Each of the two coils in a small 230 V motor needs a former that insulates it and sets its two steel yokes 13.5 mm apart. The coil has 5,500 turns of 0.106 mm wire, wound by machine, and starts and ends on two 0.8 mm terminal pins that must stick out beyond 31 mm from the axis. Each yoke is 2 mm thick and has flat claws that enter the bore, with outer corners on an 18.06 mm radius and 1 mm bends at their feet. One yoke has a notch 16.2 mm wide, its floor 24.4 mm from the axis. The other has a 3.1 mm hole directly opposite, 24 mm out. Both must be keyed. A can of 58 mm bore surrounds the coil, open at the notch. The winding may pass 115 °C in use. The yearly need is 120,000.

Thin insulating walls beside a hot winding call for a flame-retardant, glass-filled nylon, injection moulded.

The wire's copper is 48.5 mm² in section, and machine winding fills at most 0.58 of the space. A 1 mm barrel round a 36.4 mm bore, with cheeks about 1 mm thick, leaves 84 mm² below a 53.6 mm coil, which is just enough. The bore clears the claws' corners by 0.14 mm, and a 0.7 mm chamfer at each mouth clears their bends.

A 16 mm wide nose on one cheek fits the yoke's notch and reaches 31.5 mm out. Both pins are moulded into it, 4 mm deep. A 2.9 mm peg on the other cheek enters the second yoke's hole. Nose and peg stand 1.9 mm proud, so neither spaces the yokes apart.

The start lead runs outward in a shallow groove, 1 mm wide, in the cheek, so the turns above do not press on it. Slides form the winding space.

The part in OpenSCAD (millimetres):

```openscad
// Bobbin. The nose on one cheek is moulded round the coil pins and keys an inner yoke; the peg on the other keys an outer yoke. The start lead lies in a groove.

$fn = 96;

PLAY = 0.1;
YOKE_T = 2;
PEG_D = 2.9;
PEG_R = 24;
BOBBIN_L = 13.5;
BOBBIN_D = 57.7;
BOBBIN_BORE = 36.4;
BOBBIN_WALL = 1;
BOBBIN_MOUTH = 0.7;  // the bore's chamfer, which clears the claws' bends
NOSE_W = 16;
NOSE_FOOT = 24.5;
NOSE_END = 31.5;
GROOVE_W = 1;
GROOVE_FLOOR = 6;
COIL_PIN_D = 0.8;
COIL_PIN_L = 8;
COIL_PIN_SEAT = 4;
COIL_PINS = [for (y = [-1, 5]) [y, BOBBIN_L / 2 + 0.1]];  // the winding's start and finish, in the bobbin's Y and Z
MOULD_DRAFT = 0.6;

r = BOBBIN_BORE / 2;
z = BOBBIN_L / 2;
rim = z - BOBBIN_WALL + 0.1;
proud = z + YOKE_T - PLAY;
mouth = r + (z - BOBBIN_MOUTH) * tan(MOULD_DRAFT);
peg_root = BOBBIN_WALL / 2;  // the peg's overlap with its cheek

module half() {
    polygon([
        [r, 0],
        [mouth, z - BOBBIN_MOUTH],
        [mouth + BOBBIN_MOUTH, z],
        [BOBBIN_D / 2, z],
        [BOBBIN_D / 2, rim],
        [r + BOBBIN_WALL, z - BOBBIN_WALL - 0.2],
        [r + BOBBIN_WALL, 0]
    ]);
}

module spool() {
    rotate_extrude($fn = 360) {
        half();
        mirror([0, 1]) half();
    }
}

module nose() {
    rotate([90, 0, 0])
        linear_extrude(NOSE_W, center = true)
            polygon([[NOSE_FOOT, rim], [NOSE_END, rim + PLAY], [NOSE_END, proud], [NOSE_FOOT, proud]]);
}

module groove() {
    translate([r + BOBBIN_WALL, COIL_PINS[0][0] - GROOVE_W / 2, 0])
        cube([NOSE_END, GROOVE_W, GROOVE_FLOOR]);
}

module coil_pins() {
    for (at = COIL_PINS)
        translate([NOSE_END - COIL_PIN_SEAT, at[0], at[1]])
            rotate([0, 90, 0])
                cylinder(d = COIL_PIN_D, h = COIL_PIN_L);
}

// PEG_D across at the cheek, narrowing toward its end.
module peg() {
    translate([-PEG_R, 0, -proud])
        cylinder(
            h = proud - z + peg_root,
            r1 = PEG_D / 2 - (proud - z) * tan(MOULD_DRAFT),
            r2 = PEG_D / 2 + peg_root * tan(MOULD_DRAFT)
        );
}

union() {
    difference() {
        union() {
            spool();
            nose();
        }
        groove();
        coil_pins();
    }
    peg();
}
```
